- Keeps a small electric motor from being pulled up out of its round pod by its propeller, on a toy drone that children assemble without tools.
- Datum: centre of the pod's top, z up.
- Pod: 8.9 mm across at the top, narrowing slightly downward. Two opposite lugs, 2.4 mm wide, stand out to 5.07 mm from the axis. Their flat undersides are at z -4.6, and they slope inward to the pod at z -1.8.
- Motor: a 6.0 mm can that ends at z 0.4, with a turning 0.8 mm shaft in the middle.
- Propeller: its 3.7 mm hub turns from z 2.1 upward.
- Ribs 1.4 mm wide leave the pod at 45° to the line of the lugs, and an arm 3.1 mm wide at 90°.
- Load: 0.16 N of lift, upward.
- Dry rooms. Four to a craft, 400,000 a year.

The lugs invite a snap, and a child can press one on. I choose injection-moulded ABS, which is springy enough for small hooks and cheap at 400,000 a year.

The lid is 1.0 mm thick and ends at z 1.5, so 0.6 mm stays free under the hub. A recess 6.2 mm across takes the end of the can with 0.1 mm of play above it. A 3.6 mm hole passes the shaft, and two notches widen it.

Two loops, 0.9 mm thick and about 4.8 mm wide, reach down over the lugs and stay clear of the ribs at 45°. Their windows are 2.7 mm wide for the 2.4 mm lugs. The bar below each window is 1.1 mm high and hooks about 0.3 mm under its lug, with 0.2 mm of play in height. The loops splay by 3°. That eases them on, and lets the mould's halves shut on each other through the windows without a slide. Their ends have a 0.3 mm lead-in.

The part in build123d (millimetres):

```python
"""Motor cap. Its origin is the centre of the pod's top."""

from math import radians, tan
from build123d import *

BELLY = 17.5  # height of the pod's top above the ground; LUG_FROM, LOOP_TOP and MOTOR_Z are heights above the ground too
PLAY = 0.2  # between two mouldings, each good to 0.1
DRAFT = 0.6
SHUT_OFF = 3  # lean of a window's edge, where the mould's halves shut on each other
EDGE_R = 0.7
LUG_FROM = 12.9
CAP_R, CAP_THICK, CAP_HOLE, CAP_NOTCH, CAP_NOTCH_AT = 4.5, 1.0, 3.6, 1.5, 2.2
LOOP_WIDE, LOOP_THICK, LOOP_WINDOW, LOOP_BAR, LOOP_TOP = 4.8, 0.9, 2.7, 1.1, 18.7
LOOP_LEAD = 0.3  # lead-in at the loops' ends
MOTOR_D, MOTOR_LONG, MOTOR_Z = 6, 15, 2.9
CAP_RECESS = MOTOR_Z + MOTOR_LONG + PLAY / 2 - BELLY


def lean(high, angle=DRAFT):
    return high * tan(radians(angle))


LOOP_END = LUG_FROM - PLAY - LOOP_BAR - BELLY
LOOP_FOOT = CAP_R + lean(-LOOP_END - LOOP_LEAD, SHUT_OFF)


def section(points, plane=Plane.XZ):
    with BuildSketch(plane) as face:
        with BuildLine():
            Polyline(points, close=True)
        make_face()
    return face.sketch


def rib(x, y, long, wide, z0, z1):
    """A drafted block that is long x wide at z0 and narrows toward z1."""
    with BuildPart() as block:
        with BuildSketch(Plane((x, y, z0), x_dir=(1, 0, 0), z_dir=(0, 0, z1 - z0))):
            Rectangle(long, wide)
        extrude(amount=abs(z1 - z0), taper=DRAFT)
    return block.part


can, top, bar = CAP_RECESS, CAP_RECESS + CAP_THICK, LOOP_END + LOOP_BAR
end, shoulder = LOOP_END, LOOP_TOP - BELLY
flare = lean(-end)
with BuildPart() as cap:
    # Two loops that hook over the pod's lugs
    revolve(section([(CAP_R - 0.5, 0), (CAP_R, 0), (LOOP_FOOT, end + LOOP_LEAD), (LOOP_FOOT + LOOP_LEAD, end), (LOOP_FOOT + LOOP_THICK, end), (CAP_R + LOOP_THICK, shoulder - 0.4), (CAP_R + LOOP_THICK - 0.4, shoulder), (CAP_R - 0.5, shoulder)]), Axis.Z)
    add(rib(0, 0, LOOP_WIDE + 2 * flare, 4 * CAP_R, end, top), mode=Mode.INTERSECT)
    add(rib(0, 0, LOOP_WINDOW + 2 * flare, 4 * CAP_R, top, bar), mode=Mode.SUBTRACT)
    # Lid with a recess for the 6 mm can
    with BuildSketch(Plane.XZ) as lid:
        Polygon((CAP_HOLE / 2, can), ((MOTOR_D + PLAY) / 2, can), (MOTOR_D / 2 + 0.3, 0), (CAP_R, 0), (CAP_R, top), (CAP_HOLE / 2, top), align=None)
        fillet(lid.vertices().group_by(Axis.X)[-1].sort_by(Axis.Y)[-1], EDGE_R)
    revolve(axis=Axis.Z)
    with BuildSketch():
        SlotCenterToCenter(2 * CAP_NOTCH_AT, CAP_NOTCH)
    extrude(amount=top, mode=Mode.SUBTRACT)

result = cap.part
```
